Cables climb from a low chain beside a router to its moving beam inside an upright rectangular tube. The tube stands beside the gantry's end plate and needs a bracket to hold it there.

Datum: the end plate's inner face, y 0, and the bracket's mid-height, z 0.

- The end plate is 25.4 mm thick. Its rear edge has two M6 threads at y 12.7, z ±12.
- The cable tube is 127 mm wide and centred at y 115. Its flat side faces the bracket, and M6 screws come out of it at y 80 and 150, z 0, reaching 10.8 mm past its wall.
- Tube and cables weigh about 5 kg and are shaken along the machine with up to 11 m/s².
- Wood dust, indoors. 40 a year.

Both neighbours offer flat, parallel faces, so a straight bar between them needs no bend or weld. It is sawn from 50.8 x 12.7 mm 6061 bar, drilled, tapped and anodised.

Its length of 178.5 mm runs from the end plate's inner face to the tube's outer side, so the whole tube is backed. The 12.7 mm thickness takes all of the 10.8 mm that the tube's screws reach in. Two clearance holes at y 12.7 take the screws into the plate's edge.

Braking puts 5 x 11 = 55 N on the tube, 102 mm from those screws. That bends the bar with 5.6 N m, or 6 MPa across the two holes. The weight tries to turn it with 5 N m, which the two screws, 24 mm apart, hold with about 210 N each.

The part in FreeCAD (millimetres):

```python
"""Mast bar. Holds the mast, which is the cable tube, off the far end plate's rear edge; z = 0 lies 87 below the bar's mid-height."""

import FreeCAD as App
import Part
from FreeCAD import Vector

BED_W = 2400
SIDE_Y = BED_W / 2
RAIL_25 = (23, 22, 6, 9, 36, 5.5)  # HGR25 with HGW25CA blocks
PLATE_T = 25.4
END_Y = SIDE_Y + RAIL_25[4]
END_HALF = 210
TRAY_SCREW_PITCH = 70
Y_TRAY_Y = 1351
MAST_W = 127
MAST_BAR_W = 50.8
MAST_BAR_T = 12.7
MAST_BAR_H = 87
MAST_BAR_PITCH = 24
THREADS = {3: (0.5, 2.5, 3.4, 6.5), 4: (0.7, 3.3, 4.5, 8), 5: (0.8, 4.2, 5.5, 10), 6: (1, 5, 6.6, 11), 8: (1.25, 6.8, 9, 15), 10: (1.5, 8.5, 11, 18)}
X = Vector(1, 0, 0)


def row(count, pitch):
    """Evenly spaced places about 0."""
    return [(k - (count - 1) / 2) * pitch for k in range(count)]


def drill(shape, points, way, d, depth):
    """Holes into the face that looks along way; a thread that runs through has its major diameter."""
    return shape.cut([Part.makeCylinder(d / 2, depth, Vector(*point), way * -1) for point in points])


def clear(shape, points, way, m, depth):
    return drill(shape, points, way, THREADS[m][2], depth)


MAST_BAR_SCREWS = [(END_HALF, PLATE_T / 2, MAST_BAR_H + h) for h in row(2, MAST_BAR_PITCH)]
MAST_SCREWS = [(0, y, MAST_BAR_H) for y in row(2, TRAY_SCREW_PITCH)]

middle = Y_TRAY_Y - END_Y
part = Part.makeBox(MAST_BAR_T, middle + MAST_W / 2, MAST_BAR_W, Vector(0, 0, MAST_BAR_H - MAST_BAR_W / 2))
part = clear(part, [(MAST_BAR_T, y, h) for _, y, h in MAST_BAR_SCREWS], X, 6, MAST_BAR_T)
part = drill(part, [(MAST_BAR_T, middle + y, h) for _, y, h in MAST_SCREWS], X, 6, MAST_BAR_T)

result = part
Part.show(result)
```
